Stiffen the floor of a prosthetic thigh socket. The socket is a 7 mm polypropylene sheet, formed hot over a cast, and its floor alone bends too much where it overhangs the plate below.

Requirements, from the middle of the cast's flat end:
- Fill out the end of the cast's shape, over which the sheet is drawn: a flat about 65 mm across, widening to about 83 mm front to back and 90 mm across at 10 mm up.
- Join the sheet over the whole underside, and survive its forming heat.
- Above: an anchor plate with a flat foot of 74 mm. Its four posts, 9.2 mm in diameter and 8 mm long, point down on a 36 mm square. They must reach into the sheet to locate it, but end short of its underside so that the screws can be tightened later.
- Load: 1,200 N at each step, often off centre.
- 600 a year; left and right sockets have the same end.

The joint decides the material. Polypropylene takes glue badly but fuses to hot polypropylene, so the piece is milled from it, laid heated on the cast, and welded by the sheet itself.

It is 6 mm thick, which brings the fused floor to 13 mm. Bending stress falls with the square of thickness, so it drops to (7/13)² = 0.29 of what the sheet alone would see. The 8 mm posts then reach 2 mm into the sheet and stop 5 mm above its underside, which leaves room to draw the screws up if the plastic creeps.

The underside and flank follow the cast's bowl, so there is no step under the sheet. The top is flat for the anchor plate. Four 9.5 mm holes give the posts 0.15 mm all round.

The part in CadQuery (millimetres):

```python
"""Socket cup. It lies heated on the end of the cast, and the hot sheet fuses to all of its underside. Both sockets have the same bowl.

Z = 0 is the underside of the sheet, 7 mm below the cast's flat end: the cup reaches from z = 7 to z = 13.
"""

import math
import cadquery as cq

LEFT, RIGHT = 1, -1
PLATE_HOLES = 36
SOCKET_WALL, SOCKET_BOSS_D = 7, 70
SOCKET_FULL, SOCKET_FLEXION = 2.1, 4  # the thigh leans back from the knee, as a socket is set on the bench
SOCKET_BOWL = [(0, SOCKET_BOSS_D / 2, SOCKET_BOSS_D / 2), (6, 42, 44), (13, 47.5, 51), (22, 51.7, 56), (32, 53.8, 58.5)]
SOCKET_ROWS = {LEFT: [(55, 57.5, 61.5, 0), (80, 61, 64, 0), (135, 68, 68.5, 0), (205, 76.5, 75, 1), (290, 87, 83, 3)],
               RIGHT: [(55, 57.5, 61.5, 0), (90, 61.5, 63.5, 0), (140, 67.5, 67, 0), (225, 77.5, 75, 1), (312, 88, 83, 3)]}
BRIM_LOW = 73
BRIM_HIGH = 16
BRIM_RISE = (-55, 80)
SHAPING = [(90, 60, -3, 190, 20),  # flat along the femur
           (270, 50, -4, 130, 10),  # flat against the other thigh
           (310, 30, 4, 70, 10),  # channel for the adductor tendon
           (215, 65, -5, 130, 30), (215, 65, 14, 36, -4),  # the shelf that carries the ischium
           (0, 0, 6, 20, -14)]  # flare all round
SOCKET_CUP_T = 6  # a polypropylene cup is fused into the end, where the floor overhangs the plate below
ANCHOR_T = 6
POST_D = 9.2
POST_PLAY = 0.3
ANCHOR_Z = SOCKET_WALL + SOCKET_CUP_T
SOCKET_FLOOR = ANCHOR_Z + ANCHOR_T


def even(rows, count):
    """Rows at even steps, on curves that pass through the given ones and never overshoot them."""
    steps = [math.hypot(b[0] - a[0], max(abs(v - u) for u, v in zip(a[1:], b[1:]))) for a, b in zip(rows, rows[1:])]
    rates = [[(v - u) / h for u, v in zip(a, b)] for a, b, h in zip(rows, rows[1:], steps)]
    slopes = [rates[0], *([2 * p * q / (p + q) if p * q > 0 else 0 for p, q in zip(a, b)] for a, b in zip(rates, rates[1:])), rates[-1]]
    for i in range(count):
        s, k = i * sum(steps) / (count - 1), 0
        while k < len(steps) - 1 and s > steps[k]:
            s, k = s - steps[k], k + 1
        t, h = s / steps[k], steps[k]
        yield [(1 + 2 * t) * (1 - t) ** 2 * a + t * (1 - t) ** 2 * h * p + t * t * (3 - 2 * t) * b + t * t * (t - 1) * h * q for a, b, p, q in zip(rows[k], rows[k + 1], slopes[k], slopes[k + 1])]


def smooth(value, start, end):
    """Goes from 0 to 1 between start and end, without a corner."""
    t = min(max((value - start) / (end - start), 0), 1)
    return t * t * (3 - 2 * t)


PLATE_SPOTS = [(x * PLATE_HOLES / 2, y * PLATE_HOLES / 2) for x in (1, -1) for y in (1, -1)]


def brim(side, outward):
    """The height of the brim: low at the groin and high over the hip."""
    return SOCKET_ROWS[side][-1][0] - BRIM_LOW + (BRIM_LOW - BRIM_HIGH) * smooth(outward, *BRIM_RISE)


def girth(side, z, deep, half, back, shift):
    """Points round the outside of the socket at height z."""
    points = []
    for way in range(0, 360, 10):
        ahead, out = math.cos(math.radians(way)), side * math.sin(math.radians(way))
        radius = (abs(ahead / deep) ** SOCKET_FULL + abs(out / half) ** SOCKET_FULL) ** (-1 / SOCKET_FULL)
        under = brim(side, radius * out - shift) - z
        for at, spread, proud, start, end in SHAPING:
            radius += proud * smooth(under, start, end) * (smooth(abs((side * way - at + 180) % 360 - 180), spread, 0) if spread else 1)
        points.append(cq.Vector(radius * ahead - back, side * (radius * out - shift), z))
    return points


def limb(side, wall=0.0):
    """The outer shape of a socket, or that shape less an even wall: the cast over which it is formed."""
    lean, bowl = math.tan(math.radians(SOCKET_FLEXION)), SOCKET_BOWL[-1][0]
    rows = [*((*row, 0, 0) for row in SOCKET_BOWL), *((z, deep, half, (z - bowl) * lean, shift) for z, deep, half, shift in SOCKET_ROWS[side])]
    girths, sections = [girth(side, *row) for row in even(rows, 40)], []
    for below, points, above in zip([girths[0], *girths], girths, [*girths[1:], girths[-1]]):
        ways = [(above[n] - below[n]).cross(points[(n + 1) % len(points)] - points[n - 1]).normalized() for n in range(len(points))]
        if points is below:  # the floor's wall meets the bowl's in a mitre
            ways = [cq.Vector(way.x / (1 + way.z), way.y / (1 + way.z), 1) for way in ways]
        if points is above:
            ways = [cq.Vector(way.x, way.y, 0) * (1 / (1 - way.z**2)) for way in ways]
        edge = cq.Edge.makeSpline([p + way * wall for p, way in zip(points, ways)], periodic=True, parameters=list(range(len(points) + 1)))
        sections.append(cq.Wire.assembleEdges([edge]))
    return cq.Solid.makeLoft(sections)


cup = (
    cq.Workplane("XY")
    .box(2 * SOCKET_BOSS_D, 2 * SOCKET_BOSS_D, ANCHOR_Z, centered=(True, True, False))
    .intersect(cq.Workplane(obj=limb(LEFT, SOCKET_WALL)))
)
posts = cq.Workplane("XY").pushPoints(PLATE_SPOTS).circle((POST_D + POST_PLAY) / 2).extrude(SOCKET_FLOOR)

result = cup.cut(posts)
```
